A 70 mm² cable leaves a plastic tube, and its jacket must be gripped there against pull and twist. Datum z = 0 is the tube's end; z runs away from the tube.

1. Jacket: 13.3 mm, soft silicone.
2. Tube: 22 mm outside thread. Its mouth is 18.3 mm wide and holds a rubber seal that must be kept in. Two notches in the end, opposite each other, are 3.2 mm wide and 1.2 mm deep.
3. A nut screws over the tube. Inside, it is at least 20.2 mm wide up to z = 3 mm; from there it closes as a cone, 20 degrees to the axis, with a radius of 7.55 mm at z = 10 mm when tight.
4. Tightening the nut must not twist the cable.
5. Flame class V-0; -30 to +50 °C.
6. 40,000 a year.

The grip comes from fingers that the nut's cone wedges inward. They must bend, so the collet is unfilled PA6 V0, not a glass-filled grade. It is injection moulded, with blades in the mould forming the slits.

- **Ring:** 19.6 mm across and 2 mm thick. It covers the 18.3 mm mouth and keeps the seal in.
- **Keys:** two, 3 mm wide and 1 mm high, drop into the tube's notches. The nut's drag then ends in the tube and not in the cable.
- **Fingers:** six, about 1.3 mm thick, parted by 1.5 mm slits and ending at z = 10 mm. Their tips carry the same 20 degree cone as the nut.
- **Claws:** 12.3 mm across. They spread as the cable is threaded through, and the tight nut holds them 0.5 mm deep in the jacket. Taken as a flat strip, a finger strains 3 × 1.3 × 0.5 / (2 × 7²) = 2%.

The part in build123d (millimetres):

```python
"""Gland collet. Its ring is keyed to the sleeve and shuts the seal in; the nut wedges its six claws into the cable's jacket"""

from math import radians, tan
from build123d import *

WALL = 2
FLANGE_T = 4
DC_TAIL = dict(floor=FLANGE_T, ring=9, cord=1.5, shoulder=12.6, collar=19, collar_t=5, barrel=15, length=24, bore=11.5, depth=18, lead=13.3, seat=17.5, seat_l=9)
GLAND_D = 22
COLLET_D, COLLET_L, COLLET_CONE, COLLET_FINGERS, COLLET_BITE, FINGER_T, KEY_W, KEY_H = 19.6, 10, 20, 6, 0.5, 1.3, 3, 1
CUT = Mode.SUBTRACT


def level(z):
    return Plane.XY.offset(z)


def turned(*points):
    """A solid of revolution about z from (radius, z) points."""
    with BuildPart() as piece:
        with BuildSketch(Plane.XZ):
            Polygon(*points, align=None)
        revolve(axis=Axis.Z)
    return piece.part


def gland_cone(z):
    """A point of the cone on which the nut closes the collet; z from the sleeve's end."""
    return DC_TAIL["lead"] / 2 + 0.9 + (COLLET_L - z) * tan(radians(COLLET_CONE)), z


def collet_bore():
    bore, claw = DC_TAIL["lead"] / 2 + 0.45, DC_TAIL["lead"] / 2 - COLLET_BITE
    return [(bore, 0), (bore - 0.1, COLLET_L - 3.3), (claw, COLLET_L - 1.8), (claw, COLLET_L - 0.3), (claw + 0.3, COLLET_L)]


root = collet_bore()[0][0] + FINGER_T
with BuildPart() as collet:
    with BuildSketch():
        Circle(COLLET_D / 2)
        Circle(DC_TAIL["seat"] / 2 - 0.4, mode=CUT)
        Rectangle(KEY_W, GLAND_D, mode=Mode.INTERSECT)
    extrude(amount=-KEY_H)
    add(turned((COLLET_D / 2, 0), (COLLET_D / 2, WALL), (root, WALL), gland_cone(COLLET_L - 2), gland_cone(COLLET_L), *collet_bore()[::-1]))
    with BuildSketch(level(WALL)):
        with PolarLocations(root, COLLET_FINGERS):
            Rectangle(5, 1.5)
    extrude(amount=COLLET_L, taper=-1, mode=CUT)

result = collet.part
```
